The front wheel of a rubber track turns on a fixed axle, held in a fork that slides to tension the track. Measure along the axle from the wheel's middle plane, positive outward.

Mating parts:
- Two sealed bearings, 20 × 47 × 14 mm, at −19 to −5 and 3 to 17. Between them is a spacer. The inner rings are 28.6 mm outside and must be held endways both ways.
- Fork legs with inner faces 99 mm apart, at ±49.5. One M8 flange bolt enters the axle from each side, about 10 mm deep.

Duty:
- 5 kN across the wheel when the machine reverses at full pull.
- Mud and water.
- The bolts must be tightened with ordinary spanners.

Quantity: 2,400 a year.

The bearings set the journal at 20 mm, so strength has to come from the steel. With 5 kN between legs 99 mm apart, bending reaches 99 N·m under the outer bearing, or 126 MPa. C45 carries that with room for shocks. The axle is turned from bar and zinc plated against mud and water.

It is 99 mm long and fills the fork, so the bolts clamp leg against axle without shims. The journal is 19.98 mm over the zinc, an easy fit for the rings. A collar 25 mm across and 5 mm wide stops the inner bearing; it touches only the 28.6 mm ring and not the seal. At the other end a circlip sits in a 19 mm groove at 17 mm. There the nominal stress is about 121 MPa. The groove's sharp corners see more, but the axle stands still, so the stress does not reverse.

Both ends are tapped M8, 20 mm deep. Two flats 17 mm apart at one end take a spanner, since the axle would otherwise turn with its bolts.

The model, in build123d:

```python
"""Idler axle."""

import math
from build123d import *

SIDES = (-1, 1)  # the two flats, and the two ends
UP = (Align.CENTER, Align.CENTER, Align.MIN)
DOWN = (Align.CENTER, Align.CENTER, Align.MAX)
PITCH = {3: 0.5, 4: 0.7, 5: 0.8, 6: 1, 8: 1.25, 10: 1.5, 12: 1.75}  # ISO coarse threads
BEARING = (20, 47, 14)
SEAT_Z = -19
JOURNAL_D = 19.98
SPACER = (20.2, 26, 8)
CLIP_Z = SEAT_Z + 2 * BEARING[2] + SPACER[2]
AXLE_GROOVE = (19, 1.3)
COLLAR, AXLE_TAP, AXLE_DRILL, AXLE_FLATS = (25, 5), 20, 25, (17, 10)
BEAM_T = 4
BEAM_W = 120
BEAM_INSIDE = BEAM_W - 2 * BEAM_T
FORK_T = 6
FORK_W = BEAM_INSIDE - 1  # the fork slides inside the beam that carries the track's wheels, until the axle's bolts draw the beam's flanges in


def tan(angle):
    return math.tan(math.radians(angle))


def half_section(points):
    """The face of (radius, z) points that is revolved about z."""
    with BuildSketch(Plane.XZ) as face:
        with BuildLine():
            Polyline(*points, close=True)
        make_face()
    return face.sketch


length = FORK_W - 2 * FORK_T

end = length / 2
with BuildPart() as part:
    Cylinder(JOURNAL_D / 2, length)
    chamfer(part.edges().filter_by(GeomType.CIRCLE), 1)
    with Locations((0, 0, SEAT_Z)):
        Cylinder(COLLAR[0] / 2, COLLAR[1], align=DOWN)
    with BuildSketch(Plane.XY.offset(CLIP_Z)):
        Circle(COLLAR[0] / 2)
        Circle(AXLE_GROOVE[0] / 2, mode=Mode.SUBTRACT)
    extrude(amount=AXLE_GROOVE[1], mode=Mode.SUBTRACT)
    with Locations(*[(0, s * (AXLE_FLATS[0] + JOURNAL_D) / 2, -end) for s in SIDES]):  # a spanner holds it while its bolts are turned
        Box(JOURNAL_D, JOURNAL_D, AXLE_FLATS[1], align=UP, mode=Mode.SUBTRACT)
    for s in SIDES:  # M8, over its tap drill
        drill = (8 - PITCH[8]) / 2 + 0.025
        revolve(half_section([(r, s * (end - deep)) for r, deep in ((0, 0), (4, 0), (4, AXLE_TAP), (drill, AXLE_TAP), (drill, AXLE_DRILL), (0, AXLE_DRILL + drill * tan(20)))]), Axis.Z, mode=Mode.SUBTRACT)

result = part.part
```
